This part goes on the shaft of the servo motor that swings a robot, and drives a wheel of 82 teeth, module 2, 20 degrees. The wheel's axis is 104 mm away.

Measure everything downward from the motor's mounting face. The shaft is 22 mm in diameter. It has a shoulder at 5.7 mm and ends at 44, with a 6 mm wide key 28 mm long and an M6 thread in its end. The wheel's teeth lie between 28 and 42. Motor and part go in together from above, through a bore of 54 mm that is 58 mm deep; a retaining washer and screw head need about 11 mm of that.

Peak torque is 10 N m, reversing, at up to 4,500 rpm in grease. Play must be small. 400 a year.

A centre distance of 104 mm leaves 22 teeth. Their tip circle is 48 mm, so the pinion passes the 54 mm bore with 3 mm to spare all round.

The teeth run from 27 to 44.5 mm, past the wheel at both ends. Above them a 36 mm hub reaches up to the shaft's shoulder. It is smaller than the 39 mm root circle, so the hob runs out over it. The lower end stands 0.5 mm beyond the shaft, so an end washer clamps the pinion to the shoulder instead of bottoming on the shaft.

The keyway runs right through, so it can be broached in one pass. It leaves 4.2 mm of hub above it. The key sees 10 / 0.011 = 910 N, which is little over 28 mm.

I choose 16MnCr5, turned, hobbed, broached and case-hardened. Bore and flanks are ground last, because hardening moves both, and each tooth is left 0.04 mm thin to keep the play down.

CAD program (build123d, mm):

```python
"""Waist pinion. z points up, and the motor's mounting face is at z = 290 (TURRET_PAD)."""

import math
from collections import namedtuple
from build123d import *

Steps = namedtuple("Steps", "outside inside cone", defaults=[(), None])  # a turned piece: (diameter, from, to) for each step; the corner that leads into a seal or a bore, as (z, off the diameter, long)
Gear = namedtuple("Gear", "module teeth start end ground", defaults=[True])
Motor = namedtuple("Motor", "frame flange housing shield cap cap_length pilot pilot_length pcd screw shaft shaft_length key key_length end_screw tie")


def polar(radius, angle, centre=(0, 0)):
    return (centre[0] + radius * math.cos(math.radians(angle)), centre[1] + radius * math.sin(math.radians(angle)))


LEAD = 0.5  # lead-in chamfer of seats, bores and shaft ends
BACKLASH, GROUND_BACKLASH = 0.06, 0.02  # times the module, off each gear's tooth as hobbed, and as ground
WAIST_MOTOR = Motor(130, 13, 112, 18, 76, 50, 110, 5, 145, 8, 22, 44, 6, 28, 6, 57.5)
COLLAR = 0.7  # a motor shaft's shoulder, beyond the pilot
TURRET_PAD = 290
WAIST_PINION_GEAR = Gear(2, 22, 245.5, 263)


def tip_circle(gear):
    return gear.module * (gear.teeth + 2)


KEYWAY_OVER = 2.8
WAIST_PINION_TOP = TURRET_PAD - WAIST_MOTOR.pilot_length - COLLAR
WAIST_PINION = Steps([(tip_circle(WAIST_PINION_GEAR), *WAIST_PINION_GEAR[2:4]), (36, WAIST_PINION_GEAR.end, WAIST_PINION_TOP)], [(WAIST_MOTOR.shaft, WAIST_PINION_GEAR.start, WAIST_PINION_TOP)])


def outline(*corners):
    """A closed sketch through corners (x, y), or (x, y, radius) where they are rounded."""
    with BuildSketch() as sketch:
        Polygon(*[corner[:2] for corner in corners], align=None)
        for x, y, *radius in corners:
            if radius:
                fillet(sketch.vertices().sort_by_distance((x, y, 0))[0], radius[0])
    return sketch.sketch


def slab(sketch, plane, start, end, mode=Mode.ADD, taper=0):
    """Extrudes a sketch from one level of a plane to another."""
    extrude(plane.offset(start) * sketch, amount=end - start, taper=taper, mode=mode)


def contour(steps, inside=False, cone=None):
    """The (diameter, z) corners of a row of turned steps, with a chamfer on each outer corner that has room for one, and the lead-in `cone`."""
    way, points = (1 if inside else -1), []
    for k, (d, start, end) in enumerate(steps):
        for z, j, inward in ((start, k - 1, 1), (end, k + 1, -1)):
            step = way * (steps[j][0] - d) if j in range(len(steps)) else d
            off, long = cone[1:] if cone and z == cone[0] and step > 0 else (2 * LEAD, LEAD) if step > 3 * LEAD else (0, 0)
            points += [(d + way * off, z), (d, z + inward * long)][::inward]
    return [point for before, point in zip([None, *points], points) if not before or math.dist(before, point) > 0.001]


def bore_contour(steps):
    """The bore's corners; the floor of a blind bore is square."""
    points = contour(steps.inside, True)
    if steps.inside[-1][2] < steps.outside[-1][2]:
        points[-2:] = [(steps.inside[-1][0], steps.inside[-1][2])]
    if steps.inside[0][1] > steps.outside[0][1]:
        points[:2] = [steps.inside[0][:2]]
    return points


def turn(steps):
    """Revolves a turned piece, and its bore, into the part that is being built."""
    for points, mode in ((contour(steps.outside, cone=steps.cone), Mode.ADD), (steps.inside and bore_contour(steps), Mode.SUBTRACT)):
        if points:
            revolve(Plane.XZ * outline((0, points[0][1]), *[(d / 2, z) for d, z in points], (0, points[-1][1])), Axis.Z, mode=mode)


def backlash(gear):
    return gear.module * (GROUND_BACKLASH if gear.ground else BACKLASH)


def teeth(gear):
    """An involute spur gear of 20 degrees, with a tooth on +x."""
    m, step, angle = gear.module, 360 / gear.teeth, math.radians(20)
    pitch = m * gear.teeth / 2
    base, root, tip = pitch * math.cos(angle), pitch - 1.25 * m, pitch + m
    foot = max(base, root + 0.4 * m)

    def half(r):
        roll = math.acos(base / r)
        return math.degrees((math.pi / 2 * m - backlash(gear)) / (2 * pitch) + math.tan(angle) - angle - math.tan(roll) + roll)

    rising, falling = ([polar(r, side * half(r)) for r in (foot, (foot + tip) / 2, tip)] for side in (-1, 1))
    with BuildLine(mode=Mode.PRIVATE) as tooth:
        ThreePointArc(*rising)
        Line(rising[2], falling[2])
        ThreePointArc(*falling[::-1])
        ThreePointArc(falling[0], polar(root, step / 2), polar(foot, step - half(foot)))
    with BuildSketch() as sketch:
        make_face([edge.rotate(Axis.Z, k * step) for k in range(gear.teeth) for edge in tooth.edges()])
    return sketch.sketch


def hob(gear):
    with BuildSketch() as gaps:
        Circle(gear.module * (gear.teeth + 4) / 2)
        add(teeth(gear), mode=Mode.SUBTRACT)
    slab(gaps.sketch, Plane.XY, gear.start, gear.end, Mode.SUBTRACT)


def keyway(motor, start, end, mode=Mode.SUBTRACT, play=0):
    reach, width = motor.shaft / 2 + KEYWAY_OVER * motor.key / 6 - 10 * play, motor.key - play
    slab(outline((0, -width / 2), (reach, -width / 2), (reach, width / 2), (0, width / 2)), Plane.XY, start, end, mode)


with BuildPart() as pinion:
    turn(WAIST_PINION)
    hob(WAIST_PINION_GEAR)
    keyway(WAIST_MOTOR, WAIST_PINION_GEAR.start, WAIST_PINION_TOP)

result = pinion.part
```
